A mower's outer shell floats on four sprung posts so that it can feel a collision, and this rod links each spring to the shell. Put the datum at the spring's upper end, on its axis. The spring is close-wound, 16 mm outside with 2.5 mm wire, and has to hold the rod without other parts. In the shell sits a rubber socket for a 9 mm ball, centred 24 mm up; its throat is 8.2 mm wide at 2 mm below that centre and 11.6 mm at 6.5 mm below. The rod leans up to 18 degrees while the shell stays level, with about 15 N sideways at the ball. A rubber boot's neck, 17 mm in bore and 2.5 mm high, must seal on the rod just above the spring. It has to snap in and out for service, outdoors, and 120,000 are needed yearly.

A ball that turns in rubber and snaps in and out by hand wants a tough, slippery plastic, so the rod is moulded in acetal. At its foot a spigot of 11.3 mm goes 7 mm into the spring's 11 mm bore, and the end coils grip it. A collar of 18 mm rests on the spring and stretches the boot's 17 mm neck, which seals there.

Above the collar the rod tapers to a neck of 6.4 mm. At 18 degrees of lean the neck still clears the socket's throat and only just touches its soft mouth, so it doesn't pry the ball out. The neck is also the weakest place: 15 N at 6 mm below the ball gives about 4 MPa.

The rod is hollow from below right into the ball. Solid, the spigot and ball would sink as they cool, and a dented ball would not turn evenly. The mould parts along the rod's axis, with a core drawn from the foot.

The model, in build123d:

```python
"""Ball rod, upright on the z axis. The spring's upper end, the brief's datum, is at z = 44."""

import math
from build123d import *

FOOT_TOP = 14
POST_SPRING = 30
POST_WIRE = 2.5
POST_SPRING_D = 16
BALL_Z = 68
BALL_D = 9


def outline(points, r=0, grow=0, z=0):
    """A closed outline, moved outward by grow. Corners have the radius r, or a point's own third number."""
    corners = [Vector(p[0], p[1], z) for p in points]
    hand = math.copysign(1, sum(a.cross(b).Z for a, b in zip(corners, corners[1:] + corners[:1])))
    turns = []
    for k, here in enumerate(corners):
        into, out = (here - corners[k - 1]).normalized(), (corners[(k + 1) % len(corners)] - here).normalized()
        angle, radius = math.atan2(into.cross(out).Z * hand, into.dot(out)), points[k][2] if len(points[k]) > 2 else r
        outward = (into + out).cross(Vector(0, 0, hand)).normalized()
        here += outward * (grow / math.cos(angle / 2))
        radius = radius and max(radius + grow * math.copysign(1, angle), 0.3)
        reach, inset = radius * math.tan(abs(angle) / 2), radius * (1 / math.cos(angle / 2) - 1)
        turns.append((here - into * reach, here - outward * math.copysign(inset, angle), here + out * reach))
    edges = []
    for turn, following in zip(turns, turns[1:] + turns[:1]):
        if (turn[0] - turn[2]).length > 1e-6:
            edges.append(Edge.make_three_point_arc(*turn))
        edges.append(Edge.make_line(turn[2], following[0]))
    return Wire(edges)


def turned(profile):
    """A profile of (radius, z) or (radius, z, fillet), revolved about z."""
    return Solid.revolve(Plane.XZ * Face(outline(profile)), 360, Axis.Z)


def cut(*tools):
    add(list(tools), mode=Mode.SUBTRACT)


SPIGOT_D = POST_SPRING_D - 2 * POST_WIRE + 0.3
COLLAR_Z = FOOT_TOP + POST_SPRING


def ball_rod_blank():
    spigot, neck = SPIGOT_D / 2, 3.2
    with BuildPart() as rod:
        add(turned([(0, COLLAR_Z - 7), (spigot - 0.6, COLLAR_Z - 7), (spigot, COLLAR_Z - 6), (spigot, COLLAR_Z), (9, COLLAR_Z + 0.1), (9, COLLAR_Z + 2.4), (6, COLLAR_Z + 2.5), (5.6, COLLAR_Z + 7),
                    (neck, BALL_Z - 6), (neck, BALL_Z), (0, BALL_Z)]))
        with Locations((0, 0, BALL_Z)):
            Sphere(BALL_D / 2)
    return rod.part


def ball_rod_core():
    return turned([(0, COLLAR_Z - 40), (3.9, COLLAR_Z - 40), (3.6, COLLAR_Z + 4), (1.5, BALL_Z - 6), (1.4, BALL_Z + 1.5), (0, BALL_Z + 1.5)])


with BuildPart() as rod:
    add(ball_rod_blank())
    cut(ball_rod_core())

result = rod.part
```
